Before a run, the operator levels an inspection robot's camera by hand on a ball joint, by up to 15 degrees any way, and locks it with a brass pad pressed against the ball's side. This part is the ball and what joins it to the camera's platform. Heights are from the ball's centre. The socket is made for a 16 mm ball put in from below, and closes above it to a round mouth 12.6 mm wide, whose top edge is at 6 mm. The platform's underside is at 9 mm, with a recess 8.1 mm wide and 2 mm deep; an M5 screw comes down through its middle and needs 6 mm of thread. The head weighs about 0.2 kg. It is splashed and often readjusted. One per robot, 150 a year.

Ball and neck are one turned piece, so there is no joint to work loose between them. Stainless steel stands the splashing, and is harder than the brass pad, so repeated locking wears the cheap pad rather than the ball.

The neck's diameter is set by the socket's mouth. Leaned 15 degrees, an 8 mm neck reaches 6 · tan 15° + 4 / cos 15° = 5.75 mm from the axis at the mouth's top edge, where 6.3 mm is free. A 9 mm neck would reach 6.27 and all but touch. The same 8 mm fits the platform's recess without a step.

The neck ends 11 mm above the ball's centre, on the floor of that recess, so the platform sits square and is centred by the neck.

The end is tapped M5 to 7.3 mm, enough for the screw's 6 mm, and the drill stops 2.4 mm above the ball's centre. The neck also passes up through the mouth when the ball goes in from below.

CAD program (build123d, mm):

```python
"""Ball stud. About the ball's centre; only BALL_Z and PLATFORM_Z are heights from the floor under the robot."""

from build123d import *

PITCH = {2: 0.4, 3: 0.5, 4: 0.7, 5: 0.8, 6: 1}
EDGE = 0.5  # chamfer where no other is given; the neck's end has 0.3
DOWN = (Align.CENTER, Align.CENTER, Align.MAX)
BALL_Z = 192
BALL_D = 16
NECK_D = 8
PLATFORM_Z = (201, 205.5)
PLATFORM_SINK = 2
STUD_THREAD = 7.3


def turned(points, broken=(), edge=EDGE):
    """Half section for a revolve about z, from (diameter, z); the corners numbered in broken are chamfered."""
    with BuildSketch() as half:
        Polygon(*[(d / 2, z) for d, z in points], align=None)
        for k in broken:
            chamfer(half.vertices().sort_by_distance((points[k][0] / 2, points[k][1]))[0], edge)
    return Plane.XZ * half.sketch


def bore(d, depth):
    Cylinder(d / 2, depth, align=DOWN, mode=Mode.SUBTRACT)


def tapped(d, thread, drill):
    bore(d, thread)
    bore(d - PITCH[d], drill)


top = PLATFORM_Z[0] + PLATFORM_SINK - BALL_Z
with BuildPart() as stud:
    Sphere(BALL_D / 2)
    revolve(turned([(0, 0), (NECK_D, 0), (NECK_D, top), (0, top)], (2,), 0.3))
    with Locations((0, 0, top)):
        tapped(5, STUD_THREAD, STUD_THREAD + 1.3)

result = stud.part
```
